- Closes the outer end of a gripper's pneumatic cylinder at up to 8 bar, and carries the rubber stop for the opening stroke.
- Depths run inward from the circlip's inner face.
- Housing: 27 mm mouth, then a 20° cone from depth 0.1 to 1.5, then a 26 mm seat to depth 6.1.
- An air inlet pocket cuts into the seat from depth 4.1 inward; no seal may touch it.
- O-ring: 23 x 1.5, to be squeezed by a fifth.
- Rubber ring: 17.7 x 12, 2 thick, bonded on, with its free face at depth 5.4.
- Circlip for a 27 mm bore, whose lugs reach to 8.6 from the axis. Outward there are 4.5 mm to the housing's end.
- Dealers remove the cap by hand to change seals.
- 2,000 a year.

Eight bar on the 26 mm seat pushes the cap out with 425 N, all taken by the circlip. A turned disc of 6061-T6, anodised, is enough.

- It is 4.4 thick, and 3.4 behind the stop's recess. As a plate held at its rim it sees 1.24 × 0.8 × 13² / 3.4² = 14.5 MPa.
- The spigot is 25.92 across. Its rim widens to 26.92 over a 20° cone, so the rim is caught between the housing's cone and the circlip and cannot drop inward.
- The O-ring groove begins 0.8 from the inner face, at depth 3.6, and stays clear of the inlet pocket. Its floor lies 1.2 below the seat, which squeezes the 1.5 cord by a fifth.
- A recess 18 across and 1 deep holds the rubber ring, leaving 1 mm proud.
- A boss, 12 across and 3.6 high, stands on the outer face, clear of the circlip's lugs. Left plain, it gives dealers no sure hold against the O-ring's grip: its top lies 0.9 below the housing's end, the 7.5 mm gap around it is too narrow for fingers, and pliers find only 2.7 mm of smooth, round side. So the boss has a blind M3 thread in its centre, 3.5 deep in a hole drilled 5 deep, and a screw can draw the cap out; of the 7 mm of metal there, 1.2 stays whole beyond the drill's point.

CAD program (build123d, mm):

```python
"""Cylinder cap. From the inner face up. The rim lies between the housing's cone and the circlip."""

from math import radians, tan
from build123d import *

EDGE = 0.3  # edge break and lead-in
BORE_D = 25
MOUTH_D = 27
SEAT_D = 26
SEAL_LEAD = 20
LEAD_STEP = (SEAT_D - BORE_D) / 2
LEAD_L = LEAD_STEP / tan(radians(SEAL_LEAD))
ORING_GROOVE_DEPTH = 1.2
ORING_GROOVE_W = 2
ORING_LAND = 0.8
SPIGOT_PLAY = 0.08
BOSS_D, BOSS_H, BOSS_R = 12, 3.6, 0.6
DRAW_D, DRAW_DRILL, DRAW_THREAD, DRAW_DRILLED = 3, 2.5, 3.5, 5  # M3 in the boss, for a screw that draws the cap out
DRILL_POINT = 118
CAP_T = 4.4
CAP_D = SEAT_D - SPIGOT_PLAY
CAP_RIM_D = MOUTH_D - SPIGOT_PLAY
RECESS_D, RECESS_DEPTH = 18, 1  # a buffer is bonded to its floor
ON_BASE = (Align.CENTER, Align.CENTER, Align.MIN)


def half_section(*points):
    """The sketch of a round piece from (radius, z) corners, to revolve about Z."""
    with BuildSketch(Plane.XZ) as section:
        with BuildLine():
            Polyline(*points, close=True)
        make_face()
    return section.sketch


def circles(part, d):
    """The round edges of that diameter, lowest first."""
    return part.edges().filter_by(GeomType.CIRCLE).filter_by(lambda e: abs(2 * e.radius - d) < 1e-4).sort_by(Axis.Z)


def o_ring_groove(seat_d, z):
    """The sketch of the groove in a spigot that begins at z."""
    with BuildSketch(Plane.XY.offset(z + ORING_LAND)) as groove:
        Circle(seat_d / 2)
        Circle(seat_d / 2 - ORING_GROOVE_DEPTH, mode=Mode.SUBTRACT)
    return groove.sketch


with BuildPart() as cap:
    revolve(half_section((0, 0), (CAP_D / 2, 0), (CAP_D / 2, CAP_T - LEAD_L), (CAP_RIM_D / 2, CAP_T),
                         (BOSS_D / 2, CAP_T), (BOSS_D / 2, CAP_T + BOSS_H), (0, CAP_T + BOSS_H)), Axis.Z)
    Cylinder(RECESS_D / 2, RECESS_DEPTH, align=ON_BASE, mode=Mode.SUBTRACT)
    chamfer([circles(cap, CAP_D)[0], circles(cap, RECESS_D)[0], circles(cap, BOSS_D)[-1]], EDGE)
    fillet(circles(cap, BOSS_D)[0], BOSS_R)
    extrude(o_ring_groove(SEAT_D, 0), ORING_GROOVE_W, mode=Mode.SUBTRACT)

    # blind thread in the boss, down from its top
    top, core = CAP_T + BOSS_H, DRAW_DRILL / 2
    end = top - DRAW_DRILLED
    revolve(half_section((0, top), (DRAW_D / 2, top), (DRAW_D / 2, top - DRAW_THREAD), (core, top - DRAW_THREAD),
                         (core, end), (0, end - core / tan(radians(DRILL_POINT / 2)))), Axis.Z, mode=Mode.SUBTRACT)

result = cap.part
```
